Surround for a camera lens that looks out of a 75 mm ball. Datum: the front of the lens, on its axis; distances forward are positive.

- Ball: a plain hole of 19.1 mm along the axis, open from the outer surface back to -4 mm. This piece goes in from outside and is glued there. Nothing may stand further out than 5.3 mm on the axis.
- Lens holder: 14 mm across, already in the ball when this piece is pushed over it. Its own board is held only loosely, with about 0.15 mm of play each way along the axis, so this piece has to centre it.
- Window: clear disc, 9.9 mm across, 1 mm thick, glued in from outside; it must not touch the lens.
- Handling: fingers will press on it.
- Clean, dry rooms.
- Yearly need: 50,000.

One round shape does three jobs: it fills the hole, centres the lens and holds the window. As an ABS moulding drawn along its axis it needs no slides.

The outside is 19 mm, tapering by 0.07 mm in radius toward the back for draft, and 6.5 mm long. Its face stands 4.6 mm ahead of the lens, inside the limit.

The back has a socket of 14.2 mm that takes the first 1.9 mm of the lens holder and centres it. The socket's floor lies 0.1 mm off the lens. The board's play can close that gap, but the floor then stops the lens 1.5 mm short of the window.

The window lies in a 10 mm seat, with its back 1.6 mm ahead of the lens. It rests on a ledge with a 6.8 mm opening, so a finger's push goes into the bezel and not into the lens. The plain hole gives the bezel no stop, so the glue round it has to carry that push, and the bezel must be held at its depth until the glue has set. In front of the window a funnel opens to the face, inside a narrow raised rim.

The part in CadQuery (millimetres):

```python
"""Camera bezel. Its face is z = 0; the lens enters from behind and is located by it."""

import cadquery as cq

CAMERA_WINDOW = 19
CAMERA_LENS = 14
CAMERA_L = 13
CAMERA_X = -19

BEZEL_X, BEZEL_EDGE, BEZEL_SEAT, BEZEL_L = -36.6, 0.6, 3, 6.5

r, lens = CAMERA_WINDOW / 2, CAMERA_X - CAMERA_L - BEZEL_X - 0.1
bezel = (
    cq.Workplane("XZ")
    .polyline([
        (r - BEZEL_EDGE, 0), (r, -BEZEL_EDGE), (r - 0.07, -BEZEL_L),
        (CAMERA_LENS / 2 + 0.15, -BEZEL_L), (CAMERA_LENS / 2 + 0.1, -lens), (3.4, -lens),
        (3.4, -BEZEL_SEAT), (5, -BEZEL_SEAT), (5, -1.9),
        (6.8, -BEZEL_EDGE), (7.4, -BEZEL_EDGE), (7.7, 0),
    ])
    .close()
    .revolve(360, (0, 0, 0), (0, 1, 0))
)

result = bezel
```
